In the slip clutch of a prosthetic hand, this piece sits on a shaft with a 3.92 mm square, whose corners are turned to 5 mm diameter, and must take 2.2 N m by friction from a ground steel wheel, in grease, before it slips. From its inner end, an M8 x 0.5 nut lies at 0 to 2.1 mm, two disc springs of 8.2 mm bore at 2.1 to 3.2, pressing with 530 N, a friction disc that must turn with it at 3.2 to 4 (bore 8.1 mm with flats 6.64 apart), and the wheel's conical bore at 4 to 6.4, which opens outward to 17 mm at 12.5° to the axis. A clip on the shaft stands at 6.45 mm, and 1,500 are made a year.

Against ground steel in grease, phosphor bronze slides without seizing, and it is strong enough to carry the thread. The hub is turned, its flats are milled and the 4 mm square is broached through.

The cone multiplies the spring force. With an estimated friction of 0.09, cone and disc together give 530 × 0.09 × (8.25 / sin 12.5° + 8.5) = 2.2 N m. The cone can't wedge, since tan 12.5° is 0.22, well above that friction. It bears with 2,450 N on about 100 mm², or 24 MPa.

- It starts 0.3 mm past the disc, and the flats end 0.1 mm before it. As the cone wears, the disc can thus follow the wheel outward by 0.2 mm before it lands on the end of the flats.
- A 0.2 mm land ends it at 6.4 mm, short of the clip.
- The flats are 6.6 apart and turn the disc, while the springs centre on the 8 mm round.
- The wall is thinnest, about 1.1 mm, between the square's corners and the thread. The corners have a 0.5 mm radius there.

CAD program (FreeCAD, mm):

```python
"""Clutch hub."""

import math

import FreeCAD as App
import Part
from FreeCAD import Vector

SQUARE = 4
SQUARE_R = 0.5
WHEEL_Y = -14.3
WHEEL_L = 4.3
WHEEL_RECESS = 1.9
CLUTCH_Y = -12.2
CONE_D, CONE_ANGLE, CONE_GAP = 17, 12.5, 0.3  # at its large end; to the axis; between its small end and the disc
CLUTCH_THREAD = (8, 0.5, 2.6)
CLUTCH_FLATS = 6.6


def half_section(outside):
    points = [(0, outside[0][1]), *outside, (0, outside[-1][1])]
    points.append(points[0])
    return Part.Face(Part.makePolygon([Vector(r, 0, z) for r, z in points]))


WHEEL_Z = CLUTCH_Y - WHEEL_Y
CLUTCH_L = WHEEL_Z + WHEEL_L


def cone_r(z):
    """The radius of the clutch's cone at a height in the wheel."""
    return CONE_D / 2 - (WHEEL_L - z) * math.tan(math.radians(CONE_ANGLE))


CONE_Z, CONE_LAND = WHEEL_RECESS + CONE_GAP, 0.2
CLUTCH_FLATS_TOP = WHEEL_Z + CONE_Z - 0.1
CLUTCH_HUB_OUTSIDE = [
    (CLUTCH_THREAD[0] / 2 - 0.35, 0),
    (CLUTCH_THREAD[0] / 2, 0.35),
    (CLUTCH_THREAD[0] / 2, WHEEL_Z + CONE_Z),
    (cone_r(CONE_Z), WHEEL_Z + CONE_Z),
    (cone_r(WHEEL_L - CONE_LAND), CLUTCH_L - CONE_LAND),
    (cone_r(WHEEL_L - CONE_LAND), CLUTCH_L),
]

hub = half_section(CLUTCH_HUB_OUTSIDE).revolve(Vector(0, 0, 0), Vector(0, 0, 1), 360)

for x in (-CLUTCH_FLATS / 2 - 4, CLUTCH_FLATS / 2):
    flat = Part.makeBox(4, CLUTCH_THREAD[0], CLUTCH_FLATS_TOP, Vector(x, -CLUTCH_THREAD[0] / 2, 0))
    hub = hub.cut(flat)

square = Part.makeBox(SQUARE, SQUARE, CLUTCH_L, Vector(-SQUARE / 2, -SQUARE / 2, 0))
square = square.makeFillet(SQUARE_R, [e for e in square.Edges if e.BoundBox.ZLength > CLUTCH_L / 2])
hub = hub.cut(square)

result = hub.removeSplitter()
Part.show(result)
```
